On each side of the breaker's mechanism, a lever has to bring the main shaft to rest as it opens. Please design it. It sits on a Ø64 steel hub and turns with it through 14.4°, its rear end rising on closing.

Positions from the shaft's axis, breaker open:
- Stop with a steel top: 79.4 mm behind, top 31 below
- Damper cap with a Ø10.8 flat: 111.1 behind, top 26 below; pushed in over the last 11 mm
- Ø8 pin that lifts the closing lock, left side only: 138.9 ahead, 17.5 above

On the right, the closed breaker's lever must stand at most 2 mm above an interlock lug, 116.5 ahead with its top 30 below.

The dampers take an estimated 47 J, so each pushes with 47 / (2 × 0.011) = 2.1 kN on average. There is 15 mm of room along the shaft. Indoor use; one shape for both sides, 800 a year.

Damper, stop, pin and lug lie in one plane, so a single 12 mm plate can serve them all. It is laser cut from 450 HB wear steel and welded to the hub, over which its 64.2 mm bore slips.

The hardness is for the tail. Its R12 edge meets the damper's flat with 0.418 × √(2140 × 206,000 / (10.8 × 12)) ≈ 770 MPa, which would flatten mild steel. The heel's centre lies 10 mm below the axis, and its R21 brings it down to the stop at 31.

Where the rear arm leaves the Ø84 ring round the hub it is 37 mm deep, and bends with 2140 × 69 / (12 × 37² / 6) = 54 MPa.

The front arm tapers from R22 to R12. With the breaker closed, its lower edge stands 1.7 mm above the lug. The hole at its end is reamed to 7.98 mm, to hold the pin by a press fit. Inside corners are rounded to R8.

The model, in FreeCAD:

```python
"""Rocker."""

import FreeCAD as App
import Part
from FreeCAD import Vector
from math import acos, asin, atan2, cos, degrees, radians, sin

press = 0.02  # what a seat for a dowel or a bearing is made under its size
gap, wipe = 20, 5
main_at = (100, 472)
crank_r = 100
damper_arm = 112
stop_arm = 80
lock_arm = 140
half_swing = degrees(asin((gap + wipe) / 2 / crank_r))
hub_d = 64
rim_d = 84
rocker_t = 12
damper_shelf = 426
buffer_h = 15
O, X, Z = Vector(0, 0, 0), Vector(1, 0, 0), Vector(0, 0, 1)


def polar(r, angle, centre=O):
    return centre + Vector(r * cos(radians(angle)), r * sin(radians(angle)), 0)


def bearing_of(a, b):
    """The angle at which b lies from a."""
    return degrees(atan2(b.y - a.y, b.x - a.x))


def disc(d, at=O):
    return Part.makeCylinder(d / 2, rocker_t, at)


def lever(a, ra, b, rb):
    """Two round ends and their tangents."""
    way, spread = bearing_of(a, b), degrees(acos((ra - rb) / a.distanceToPoint(b)))
    a1, a2, b1, b2 = (polar(r, way + s * spread, c) for c, r in ((a, ra), (b, rb)) for s in (1, -1))
    outline = Part.Wire([
        Part.Arc(a1, polar(ra, way + 180, a), a2).toShape(),
        Part.LineSegment(a2, b2).toShape(),
        Part.Arc(b2, polar(rb, way, b), b1).toShape(),
        Part.LineSegment(b1, a1).toShape(),
    ])
    return Part.Face(outline).extrude(Z * rocker_t)


heel, tail, nose = polar(stop_arm, 180 + half_swing), polar(damper_arm, 180 + half_swing), polar(lock_arm, half_swing)
heel_r = main_at[1] + heel.y - damper_shelf - buffer_h


def is_hollow(edge):
    """Whether an edge is a corner where an arm leaves the rim, or the tail leaves the heel."""
    if edge.BoundBox.ZLength < rocker_t / 2:
        return False
    at = Vector(edge.CenterOfMass.x, edge.CenterOfMass.y, 0)
    on_rim = abs(at.Length - rim_d / 2) < 1e-4
    on_heel = abs(at.distanceToPoint(heel) - heel_r) < 1e-4
    return on_rim or (on_heel and at.distanceToPoint(tail) < at.distanceToPoint(heel))


# The rocker is drawn lying flat, then stood up
part = disc(rim_d).multiFuse([
    lever(O, 16, heel, heel_r),
    lever(O, 12, tail, 12),
    lever(O, 22, nose, 12),
]).removeSplitter()

# Rounds the inside corners of the outline
part = part.makeFillet(8, [e for e in part.Edges if is_hollow(e)])

part = part.cut(disc(hub_d + 0.2))
part = part.cut(disc(8 - press, nose))

result = part.translated(Z * (-rocker_t / 2)).rotated(O, X, 90)
Part.show(result)
```
